- Balances a drone's camera about its roll axis, so that the roll motor needn't hold it level.
- It rides on the rotor of the tilt motor, at the side away from the camera.
- Datum: the tilt motor's seat face, heights outward. The roll axis lies 35 mm inboard of it.
- Aim for 80 to 120 g mm about the roll axis; the balance is to be checked on the finished mount.
- Rotor: 23 mm across. A solid aluminium disc from 13.5 to 16.5 mm closes its outer end; below that is a thin steel ring down to 3 mm, which must not be squeezed.
- The standing flange, 24 mm across, ends at 2.5 mm.
- Turns with the camera through 225°; must come off to reach the motor.
- Seen from outside; dry weather, rotor vibration.
- 4,000 pieces a year.

About 100 g mm is wanted: camera, lens, antenna and tray pull some 1,550 g mm to their side of the roll axis, the tilt motor and the roll arm 1,450 to the other. Roughly 50 mm from the axis, that asks for a piece of 2 g. So it is an aluminium ring round the rotor's outer end only. A lathe makes it from bar.

The ring is 27 mm across and 4.8 long, from 12.5 to 17.3 mm. Its bore is 23.06 mm, which slides over the rotor, and a step inside stops on the rotor's end. The rim stays 10 mm above the standing flange.

Its end is open, 20 mm wide, which leaves a step 0.8 mm thick. The volume is then about 800 mm³, or 2.15 g, centred at 15.1 mm: 2.15 × 50.1 = 108 g mm. That lies within the 80 to 120 asked for.

A cup over the whole rotor, from 3 to 20 mm with a 1.2 mm face, would weigh 9.1 g, centred at 13.1 mm: 9.1 × 48.1 = 438 g mm. That is over four times what is wanted. The mount would be about 340 g mm heavy on the motor's side, which is worse than with no weight at all.

One M2 set screw holds it, at 14.5 mm. There it presses on the solid disc and not on the thin steel ring. Low-strength threadlocker keeps it from working loose in the rotors' vibration. Loosening it frees the weight. The outside is anodised.

The part in FreeCAD (millimetres):

```python
"""Counterweight."""

import FreeCAD as App
import Part
from FreeCAD import Vector

GIMBAL_BELL = 23
GIMBAL_L = 16.5
WEIGHT, WEIGHT_HOLLOW = (27, 4.8), 20  # a ring, open at its end


def spun(*points):
    """A profile (radius, z), revolved about z."""
    corners = [Vector(r, 0, z) for r, z in points]
    face = Part.Face(Part.makePolygon(corners + corners[:1]))
    return face.revolve(Vector(0, 0, 0), Vector(0, 0, 1), 360)


def rod(start, end, d):
    """A round between two points."""
    way = Vector(*end) - Vector(*start)
    return Part.makeCylinder(d / 2, way.Length, Vector(*start), way)


WEIGHT_SET = GIMBAL_L - 2


def counterweight_profile():
    r, bore, top = WEIGHT[0] / 2, GIMBAL_BELL / 2 + 0.03, GIMBAL_L + 0.8
    low, hollow = top - WEIGHT[1], WEIGHT_HOLLOW / 2
    return [(hollow, top), (hollow, GIMBAL_L), (bore, GIMBAL_L), (bore, low + 0.3), (bore + 0.3, low), (r - 0.3, low), (r, low + 0.3), (r, top - 0.6), (r - 0.6, top)]


weight = spun(*counterweight_profile())
weight = weight.cut(rod((0, -10, WEIGHT_SET), (0, -15, WEIGHT_SET), 2))  # its set screw

result = weight
Part.show(result)
```
